Two of these hold the foot pin of a pallet truck's lift cylinder, one on each side of its eye. We need 600 a year.

Take the pin's axis as datum. The pin is 20 mm and turns in a lined bush, 23 outside and 15 long, pressed into your part. The cylinder's eye is 42 wide. Above it the barrel, 65 across, begins 24 mm over the pin, and it leans back by up to 2 degrees during a lift.

The wall that you stand on lies 48 mm in front of the pin. Its usable height is from 13 mm below the pin to 141 mm above it. Leave about 1.5 mm beside the eye.

At the relief valve's pressure the cylinder pushes down with 22.2 kN, shared by both. It works at every lift, indoors, with no grease.

Each lug takes 11.1 kN downward, 48 mm out from its wall. A flat plate on edge suits that: 15 mm S355, as thick as the bush is long, laser cut and welded to the wall. The bush then sees 11.1 kN/(20 × 15) = 37 MPa.

The root uses the full 154 mm of wall. The upper part stays a narrow upright, 16 to 20 mm deep, because the barrel stands behind it. The eye's top ends 22 mm above the pin, 2 mm under the barrel.

The weakest section is where the upright meets the eye, 28 mm from the pin and about 40 mm high: 11.1 kN × 28 mm/(15 × 40²/6) = 78 MPa, low for S355. About 11 mm of steel surrounds the bush.

The laser cuts the bores to 22 mm, which leaves stock. Both lugs are welded first and their seats then bored and reamed in line to the 23 mm drawn, so that the pin runs free. Chamfers at both mouths lead the bush in.

The part in FreeCAD (millimetres):

```python
"""Cylinder lug, seen from the side: x runs away from the wall, y up, and z through the plate.

The pin's axis stands at x = 400, y = 258, and the wall's face at x = 352. The bore is drawn as reamed.
"""

import math

import FreeCAD as App
import Part
from FreeCAD import Vector

LEAD = 0.8
MAIN_Z = 372
MAIN_T = 15
FLOOR = MAIN_Z + MAIN_T
SHELF_T = 10
SHELF_SHIM = 2
SHELF_TOP = FLOOR + SHELF_SHIM + SHELF_T
BULKHEAD_Y = 342
BULKHEAD_T = 10
BULKHEAD_LOW = 245
PIN_BUSH = 23
CYLINDER_Y = 400
CYLINDER_Z = 258
LUG_T = 15


def outline(*corners):
    """Draws a closed outline through corners (u, v) or (u, v, radius)."""
    points = [Vector(c[0], c[1], 0) for c in corners]
    bends = []
    for i, corner in enumerate(corners):
        point = points[i]
        if len(corner) == 2:
            bends.append((point,))
            continue
        radius = corner[2]
        back = (points[i - 1] - point).normalize()
        ahead = (points[(i + 1) % len(points)] - point).normalize()
        half = back.getAngle(ahead) / 2
        start = point + back * (radius / math.tan(half))
        middle = point + (back + ahead).normalize() * (radius / math.sin(half) - radius)
        end = point + ahead * (radius / math.tan(half))
        bends.append((start, middle, end))
    edges = []
    for i, bend in enumerate(bends):
        edges.append(Part.LineSegment(bends[i - 1][-1], bend[0]).toShape())
        if len(bend) == 3:
            edges.append(Part.Arc(*bend).toShape())
    return Part.Face(Part.Wire(edges))


def lead_ins(plate, d):
    """Chamfers both mouths of holes through a plate."""
    mouths = [e for e in plate.Edges
              if isinstance(e.Curve, Part.Circle) and abs(e.Curve.Radius - d / 2) < 1e-6]
    return plate.makeChamfer(LEAD, mouths)


root = BULKHEAD_Y + BULKHEAD_T
lug = outline((root, BULKHEAD_LOW), (CYLINDER_Y - 12, CYLINDER_Z - 23, 30), (CYLINDER_Y + 23, CYLINDER_Z - 23, 22), (CYLINDER_Y + 23, CYLINDER_Z + 22, 18),
              (root + 20, CYLINDER_Z + 22, 5), (root + 16, SHELF_TOP), (root, SHELF_TOP)).extrude(Vector(0, 0, LUG_T))
lug = lug.cut(Part.makeCylinder(PIN_BUSH / 2, LUG_T + 2, Vector(CYLINDER_Y, CYLINDER_Z, -1)))
lug = lead_ins(lug, PIN_BUSH)

result = lug
Part.show(result)
```
